This lid covers the battery bay of a driverless forklift and lets the battery's gas out. It comes off for service.

Positions: x from the centre line, y from the nose, z from the ground.
- Side panels' inner faces are 792 mm apart. Their top edges run level at z 1,185 to y 1,413, fall to z 985 at y 1,519, then run level.
- The console in front ends at y 497, with its top at z 1,185.
- At the rear the lid rests on a wall with its top at z 982, from y 1,543 to 1,563. The mast stands behind that.
- Lugs with M6 threads, their tops at z 1,182: x ±381 at y 540, 950 and 1,370; x ±130 at y 610. The last two press the lid onto a gas seal.
- Gas openings of 380 cm² or more, which things laid on top must not cover.
- 120 a year.

Things get laid on a flat lid, so the gas must leave somewhere else. The side panels already fall away at the rear, and the lid follows them with a 62° slope where nothing stays lying. Its 36 slots, each 10 x 120 mm, open 424 cm² and leave 10 mm bars between them.

The lid is one sheet of 3 mm S235, laser-cut flat with slots and holes, then bent twice to a 4 mm inside radius. The two bends make the step from z 1,185 to 985 and also stiffen the sheet at its rear. Over the battery bay, which ends at y 995, 410 mm ahead of the first bend, the sheet is flat and has only its 3 mm thickness to stiffen it.

It is 790 mm wide, which leaves 1 mm at each side panel, and it starts 1 mm behind the console. Eight 6.6 mm holes take the M6 screws. At the rear the lid lies on the wall and stops 3 mm short of the mast, so it lifts off with the mast in place.

The model, in CadQuery:

```python
"""Deck."""

import math
import cadquery as cq

HALF, WALL, SEAM = 406, 10, 1
INNER = HALF - WALL
DECK = 1185
BAND_REAR = 497
LUG_W = 30
LUG_X = INNER - LUG_W / 2
BAY_FRONT = 595
DECK_END, DECK_ANGLE, STEP_Z = 1413, 62, 985
STEP_Y = DECK_END + (DECK - STEP_Z) / math.tan(math.radians(DECK_ANGLE))
SHEET, SHEET_R = 3, 4
DECK_SCREW_Y = (540, 950, 1370)
GAS_SLOT, GAS_SLOTS, GAS_SLOT_PITCH, GAS_SLOT_S = (10, 120), 36, 20, 85
GASKET_LUG_X = 130
TIE_Y = 1563
CLEAR = {3: 3.4, 4: 4.5, 5: 5.5, 6: 6.6, 8: 9, 10: 11, 12: 13.5, 16: 17.5}

SIDES = (-1, 1)
GASKET_SCREWS = [(side * GASKET_LUG_X, BAY_FRONT + LUG_W / 2) for side in SIDES]
DECK_SCREWS = [(side * LUG_X, y) for side in SIDES for y in DECK_SCREW_Y] + GASKET_SCREWS

# The bends, on the upper and the lower face of the sheet
shift = SHEET * math.tan(math.radians(DECK_ANGLE / 2))
foot, top = (STEP_Y - 8, STEP_Z), (DECK_END - 8, DECK)
foot_under = (foot[0] - shift, STEP_Z - SHEET)
top_under = (top[0] - shift, DECK - SHEET)

deck = (
    cq.Workplane("YZ")
    .polyline([
        (TIE_Y - 3, STEP_Z), foot, top, (BAND_REAR + SEAM, DECK),
        (BAND_REAR + SEAM, DECK - SHEET), top_under, foot_under, (TIE_Y - 3, STEP_Z - SHEET),
    ])
    .close()
    .extrude(INNER - SEAM, both=True)
)
for corner, radius in (
    (foot, SHEET_R),
    (top_under, SHEET_R),
    (foot_under, SHEET_R + SHEET),
    (top, SHEET_R + SHEET),
):
    deck = deck.edges("|X").edges(cq.selectors.NearestToPointSelector((0, *corner))).fillet(radius)

screws = (
    cq.Workplane("XY", origin=(0, 0, DECK))
    .pushPoints(DECK_SCREWS)
    .circle(CLEAR[6] / 2)
    .extrude(-SHEET)
)

angle = math.radians(DECK_ANGLE)
slope = cq.Plane(origin=(0, *top), xDir=(1, 0, 0), normal=(0, math.sin(angle), math.cos(angle)))
slots = (
    cq.Workplane(slope)
    .center(0, GAS_SLOT_S)
    .rarray(GAS_SLOT_PITCH, 1, GAS_SLOTS, 1)
    .slot2D(*GAS_SLOT[::-1], angle=90)
    .extrude(-SHEET)
)

result = deck.cut(screws).cut(slots)
```
